- Side arm of a folding carrying handle on a vacuum jig. It joins the grip to the pivot rod and is the handle's only inward stop.
- Datum: axis of a fixed 3 mm rod, handle upright. A flat steel plate lies 7 mm below it.
- Grip: 304 bar, 6 mm thick and 10 high. Its end has an M2 tapped hole 46.5 mm above the axis and 7 mm outward.
- Another handle's arm turns on the same rod, its outer face flush with the grip's end. The rod's support block stands 3.7 mm beyond that end; a 7 mm wave washer, 0.9 high free and 0.5 flat, must be squeezed in between.
- Swing: from 4° inward of upright, stopped by the plate, to at least 50° outward.
- One of the jig's hinged petals, about 2 N in weight, stops against the outer edge of the arm's tip when it is swung up, and pushes the tip toward the grip.
- Loads: 12.5 N lift; 50 N inward knock 50 mm above the axis.
- Nothing higher than 52 mm above the axis.
- 1e-7 mbar, stray argon ions, alkaline ultrasonic wash.
- 40 a year.

This arm has to carry the grip and also stop it, so a toe is cut in one with it. The toe reaches down to the plate and is turned 4° in the outline, so its end lands flat at the stop. It lies wholly inward of the rod and lifts clear as the handle opens.

A 50 N knock gives 50 × 50 / 5 = 500 N at the toe's outer edge, or 67 MPa averaged over 2.5 × 3 mm; the edge itself sees about four times that and may bed in, which is to be tested. The 6.6 mm wide upright sees 50 × 43.7 / (3 × 6.6² / 6) = 100 MPa. 304 yields near 215 MPa, stands the alkaline wash and can be tacked to the grip. Sideways, across its 3 mm thickness, the upright yields at 215 × (6.6 × 3² / 6) / 43.7 = 49 N at the tip, far above what a petal's weight puts there; a hard push by hand on the raised petal is to be tested.

The arm is laser cut from 3 mm sheet, which leaves 0.7 mm for the washer and so squeezes it by 0.2. The pivot hole is reamed to 3.2 mm.

The round boss, 6.3 mm in radius, clears the plate by 0.7. A 2 mm chamfer on the heel allows 53° outward; a square corner would land at 43°. The grip screw is countersunk on the outer face, because the grip's end lies against the inner one.

The part in OpenSCAD (millimetres):

```openscad
// Stop arm.

$fn = 96;

M2_CLEAR = 2.4;
M2_SINK = 4.8;
ROD_UP = 7;
ROD_HOLE = 3.2;
ARM_T = 3;
ARM_W = 6.6;
ARM_L = 50;
ARM_OFFSET = 7;
ARM_BOSS_R = 6.3;
HEEL_CHAMFER = 2;
ARM_TIP_R = 2.5;
TOE_W = 2.5;
TOE_AT = 5; // from the rod's axis to the toe's far edge; with both handles pinched together, their toes stand on the plate and keep the jig level
GRIP_SCREW_AT = 46.5;
HANDLE_SHUT = -4;
outward = -1;
toe = true;
eps = 0.01;

// Straight arm with a rounded tip and a chamfered heel
module bar() {
    translate([ARM_OFFSET, 0])
        hull() {
            polygon([
                [-ARM_W / 2, 0],
                [ARM_W / 2 - HEEL_CHAMFER, 0],
                [ARM_W / 2, HEEL_CHAMFER],
                [-ARM_W / 2, HEEL_CHAMFER]
            ]);
            for (side = [-1, 1])
                translate([side * (ARM_W / 2 - ARM_TIP_R), ARM_L - ARM_TIP_R])
                    circle(ARM_TIP_R);
        }
}

module outline() {
    bar();
    square([ARM_OFFSET, ARM_BOSS_R]);
    circle(ARM_BOSS_R);
    if (toe)
        rotate(HANDLE_SHUT)
            translate([-TOE_AT, -ROD_UP])
                square([TOE_W, ROD_UP]);
}

// Screw hole down from z = 0, with a 90 degree countersink
module countersunk_hole() {
    sink = (M2_SINK - M2_CLEAR) / 2;
    translate([0, 0, -ARM_T - eps])
        cylinder(h = ARM_T + 2 * eps, d = M2_CLEAR);
    translate([0, 0, -sink])
        cylinder(h = sink + eps, r1 = M2_CLEAR / 2, r2 = M2_SINK / 2 + eps);
}

module arm() {
    difference() {
        linear_extrude(ARM_T, center = true)
            outline();
        cylinder(h = ARM_T + 2 * eps, d = ROD_HOLE, center = true);
        translate([ARM_OFFSET, GRIP_SCREW_AT, outward * ARM_T / 2])
            rotate([90 - 90 * outward, 0, 0])
                countersunk_hole();
    }
}

arm();
```
